Chassis of a small flying toy: it holds motor, gears, board and cell inside a ball. Heights z are from the ball's centre; the mast is the z axis; angles are from +x.

- Motor: 8.5 x 20 mm, 5 g, shaft up, front face at z 7, 9.6 mm from the mast at 165°. It goes in from below with its 3.16 mm pinion already on.
- Mast foot: 1.2 mm hardened steel end at z 6, turning in grease. Its 17.2 mm gear starts at z 8.3.
- Idler: 1 mm pin, 10.3 mm from the mast at 183.7°, foot at z 7.8; the idler's underside is at z 10.5.
- Gear centres may be 0.08 mm out.
- Cover: lands at z 14.6, two 1.2 mm screws 10.8 mm out at 60° and 240°.
- Board: back face at y -2.2, two 1.2 x 4 screws at x ±2.3, z -3.9.
- Cell: 5 x 21 x 12 mm, taped to a face at x 8.8.
- Ball: 1.8 mm sockets along y at z 8, starting at y ±10.2.
- Falls from 1.5 m; hot, damp rooms.
- 500,000 a year; one slide per mould.

As much as possible of what sets the gear centres belongs in one piece, so I mould gear case, motor sleeve and carriers for board and cell together. Glass-filled nylon keeps the centres stiff, and steel can run in it if it is hardened and greased, as the mast foot is; the glass would wear soft steel.

The case has a 1 mm floor, and walls that thin with the draft from 1.2 mm to about 1 mm. Below it an 8 mm sleeve takes the motor. Its bore is 8.6 mm, with three crush ribs at 8.42 mm, so the press doesn't depend on a perfectly round bore.

The mast foot runs in a blind 1.3 mm bore over a 1.4 mm floor, which takes blows from above. The idler's boss ends in a narrow 1.8 mm land at z 10.4, for little friction.

A web, two screw columns and the cell's wall hang from the floor, drafted 1° to draw downward. The board's screw seats lie across the draw, and they take the one slide. Two 1.6 mm pins, on the mould's parting plane, locate the frame in the ball.

The model, in build123d:

```python
"""Frame."""

from functools import cache
from math import acos, cos, degrees, radians, sin, tan
from build123d import *

WALL = 1
DRAFT = 1
LEAD_IN = 0.3
FIRM_PRESS = 0.08  # on the diameter, the motor on its crush ribs
PIN_PRESS = 0.01
PLAY = 0.1  # on the diameter, steel in moulded holes
END_PLAY = 0.1
SCREW_L = 4
PILOT_D = 0.95
SINK_D = 2.5
BOSS_D = 3.5
CRUSH_RIBS = 3
CRUSH_RIB_W = 0.3
CENTRES, IDLER_R, IDLER_CENTRES = 9.6, 10.3, 3.3
MOTOR_ANGLE = 165
IDLER_ANGLE = MOTOR_ANGLE + degrees(acos((CENTRES**2 + IDLER_R**2 - IDLER_CENTRES**2) / (2 * CENTRES * IDLER_R)))
LOWER_GEAR_Z = 8.3
IDLER_Z = 10.5
IDLER_LAND_D, IDLER_LAND_H = 1.8, 0.4  # top of its boss: the idler's gate passes outside it
IDLER_PIN_Z = 7.8
IDLER_PIN_D = 1
IDLER_BOSS_D = 2.6
FLOOR_Z, CASE_TOP = 7, 14.6
DECK_Z = FLOOR_Z + WALL
CASE_R, BAY_R, CASE_WALL = 10.1, 3.8, 1.2
COVER_SCREW_R, COVER_SCREW_ANGLE = 10.8, 60
FRAME_PIN_D = 1.6
FRAME_PIN_L = 2.2
STEP_D, STEP_Z, STEP_FLOOR = 3.2, 6, 1.4  # blind step bearing: its floor takes a blow on the mast's top
RELIEF_D, RELIEF_H = 7.2, 0.2  # in the deck, under the lower gear's gate
MOTOR_SLEEVE_H, MOTOR_SEAT_H, PINION_HOLE_D = 8, 7.5, 3.4  # glass-filled, it keeps 0.04 of its press when hot and damp
MOTOR_RIB_ANGLE = 20  # of the first crush rib that grips the motor; the web and the sleeve's weld line lie between two ribs
WEB_X, WEB_Z, WEB_L, WEB_T = 1.3, -5.4, 14.4, 1.5
CELL_WALL_X, CELL_WALL_T, CELL_WALL_W = 8.8, 1.3, 9.6  # carries the cell on its outer face
COLUMN_W, COLUMN_DEPTH, SEAT_GAP = 3.1, 4.5, 0.1
MOTOR_D = 8.5
BOARD_T = 0.8
BOARD_Z = 2.2
BOARD_SCREWS = [(-2.3, -3.9), (2.3, -3.9)]
INNER_END_D = 1.2
ON_BASE = (Align.CENTER, Align.CENTER, Align.MIN)
UNDER_BASE = (Align.CENTER, Align.CENTER, Align.MAX)


def polar(r, angle):
    return r * cos(radians(angle)), r * sin(radians(angle))


MOTOR_AT, IDLER_AT = polar(CENTRES, MOTOR_ANGLE), polar(IDLER_R, IDLER_ANGLE)
BAYS = [MOTOR_AT, IDLER_AT]
CASE_LEAN = (CASE_TOP - DECK_Z) * tan(radians(DRAFT))
COVER_SCREWS = [polar(COVER_SCREW_R, COVER_SCREW_ANGLE + turn) for turn in (0, 180)]


def led_in_hole(d, depth, lead_in=LEAD_IN):
    """A hole from the origin along -Z, with a mouth of 30 degrees."""
    with BuildPart() as hole:
        with BuildSketch(Plane.XZ):
            Polygon((0, 0), (0, -depth), (d / 2, -depth), (d / 2, -lead_in), (d / 2 + lead_in * tan(radians(30)), 0), align=None)
        revolve(axis=Axis.Z)
    return hole.part


def case_outline():
    with BuildSketch() as outline:
        Circle(CASE_R)
        with Locations(*BAYS):
            Circle(BAY_R)
        with Locations(*COVER_SCREWS):
            Circle(BOSS_D / 2)
    return outline.sketch


@cache
def make_frame():
    """Gear case, with the motor's sleeve, the board's web and the cell's wall under its floor."""
    sleeve_r = MOTOR_D / 2 + CASE_WALL
    under = Plane.XY.offset(FLOOR_Z)
    with BuildPart() as frame:
        with BuildSketch(under):  # floor
            add(case_outline())
            with Locations(MOTOR_AT):
                Circle(sleeve_r)
        extrude(amount=WALL)
        with Locations((0, 0, DECK_Z)):  # gear case
            height = CASE_TOP - DECK_Z
            for places, r in (([(0, 0)], CASE_R), (BAYS, BAY_R), (COVER_SCREWS, BOSS_D / 2)):
                with Locations(*places):
                    Cone(r, r - CASE_LEAN, height, align=ON_BASE)
            for places, r in (([(0, 0)], CASE_R - CASE_WALL), (BAYS, BAY_R - CASE_WALL)):
                with Locations(*places):
                    Cone(r, r + CASE_LEAN, height, align=ON_BASE, mode=Mode.SUBTRACT)
        with BuildSketch(under):  # motor sleeve
            with Locations(MOTOR_AT):
                Circle(sleeve_r)
        extrude(amount=-MOTOR_SLEEVE_H, taper=DRAFT)
        with BuildSketch(under):  # cell's wall
            with Locations((CELL_WALL_X - CELL_WALL_T / 2, 0)):
                Rectangle(CELL_WALL_T, CELL_WALL_W)
        extrude(amount=WEB_Z - FLOOR_Z, taper=DRAFT)
        with BuildSketch(under):  # web
            with Locations((WEB_X, SEAT_GAP + WEB_T / 2 - BOARD_Z)):
                Rectangle(WEB_L, WEB_T)
        extrude(amount=WEB_Z - FLOOR_Z, taper=DRAFT)
        with BuildSketch(under):  # screw columns
            with Locations(*[(x, 2 * SEAT_GAP + COLUMN_DEPTH / 2 - BOARD_Z) for x, _ in BOARD_SCREWS]):
                RectangleRounded(COLUMN_W, COLUMN_DEPTH, 0.6)
        extrude(amount=WEB_Z - FLOOR_Z, taper=DRAFT)
        with BuildSketch(Plane.XZ.offset(BOARD_Z)):  # seats for the board
            with Locations(*BOARD_SCREWS):
                Circle(SINK_D / 2)
        extrude(amount=-0.6)
        with BuildSketch(Plane.XZ.offset(BOARD_Z)):
            with Locations(*BOARD_SCREWS):
                Circle(PILOT_D / 2)
        extrude(amount=BOARD_T - SCREW_L - 0.6, mode=Mode.SUBTRACT)
        with Locations((*MOTOR_AT, FLOOR_Z)):
            seat_r = (MOTOR_D - FIRM_PRESS) / 2
            mouth_r, relief_h = seat_r + LEAD_IN, FLOOR_Z - WEB_Z - MOTOR_SLEEVE_H
            Cylinder(seat_r, MOTOR_SEAT_H, align=UNDER_BASE, mode=Mode.SUBTRACT)
            with Locations((0, 0, -MOTOR_SEAT_H)):  # lead-in
                Cone(mouth_r, seat_r, MOTOR_SLEEVE_H - MOTOR_SEAT_H, align=UNDER_BASE, mode=Mode.SUBTRACT)
            with Locations((0, 0, -MOTOR_SLEEVE_H)):  # clears the web
                Cone(mouth_r + relief_h * tan(radians(DRAFT)), mouth_r, relief_h, align=UNDER_BASE, mode=Mode.SUBTRACT)
            Cylinder(PINION_HOLE_D / 2, WALL, align=ON_BASE, mode=Mode.SUBTRACT)
        with BuildSketch(under):  # the sleeve stands clear of the motor between its crush ribs
            with Locations(MOTOR_AT):
                Circle((MOTOR_D + PLAY) / 2)
                with PolarLocations(MOTOR_D / 2, CRUSH_RIBS, MOTOR_RIB_ANGLE):
                    Rectangle(WALL, CRUSH_RIB_W, mode=Mode.SUBTRACT)
        extrude(amount=-MOTOR_SLEEVE_H, mode=Mode.SUBTRACT)
        with BuildSketch(Plane.XY.offset(DECK_Z)):  # relief
            Circle(RELIEF_D / 2)
        extrude(amount=-RELIEF_H, mode=Mode.SUBTRACT)
        with BuildSketch(Plane.XY.offset(STEP_Z - STEP_FLOOR)):  # step bearing
            Circle(STEP_D / 2)
        extrude(amount=LOWER_GEAR_Z - END_PLAY - STEP_Z + STEP_FLOOR)
        with Locations((0, 0, LOWER_GEAR_Z - END_PLAY)):
            add(led_in_hole(INNER_END_D + PLAY, LOWER_GEAR_Z - END_PLAY - STEP_Z), mode=Mode.SUBTRACT)
        with BuildSketch(Plane.XY.offset(DECK_Z)):  # boss that holds the idler's pin, and the idler above the lower gear
            with Locations(IDLER_AT):
                Circle(IDLER_BOSS_D / 2)
        extrude(amount=IDLER_Z - END_PLAY - IDLER_LAND_H - DECK_Z)
        with Locations((*IDLER_AT, IDLER_Z - END_PLAY)):
            Cylinder(IDLER_LAND_D / 2, IDLER_LAND_H, align=UNDER_BASE)
            add(led_in_hole(IDLER_PIN_D - PIN_PRESS, IDLER_Z - END_PLAY - IDLER_PIN_Z), mode=Mode.SUBTRACT)
        with Locations(*[(*at, CASE_TOP) for at in COVER_SCREWS]):
            add(led_in_hole(PILOT_D, SCREW_L), mode=Mode.SUBTRACT)
        for side in (1, -1):  # pins for the shells' sockets
            with BuildSketch(Plane.XZ.offset(side * (CASE_R - 0.5))):
                with Locations((0, DECK_Z)):
                    Circle(FRAME_PIN_D / 2)
            extrude(amount=side * (FRAME_PIN_L + 0.5))
            chamfer(frame.faces().sort_by(Axis.Y)[0 if side > 0 else -1].edges(), 0.3)
    return frame.part


result = make_frame()
```
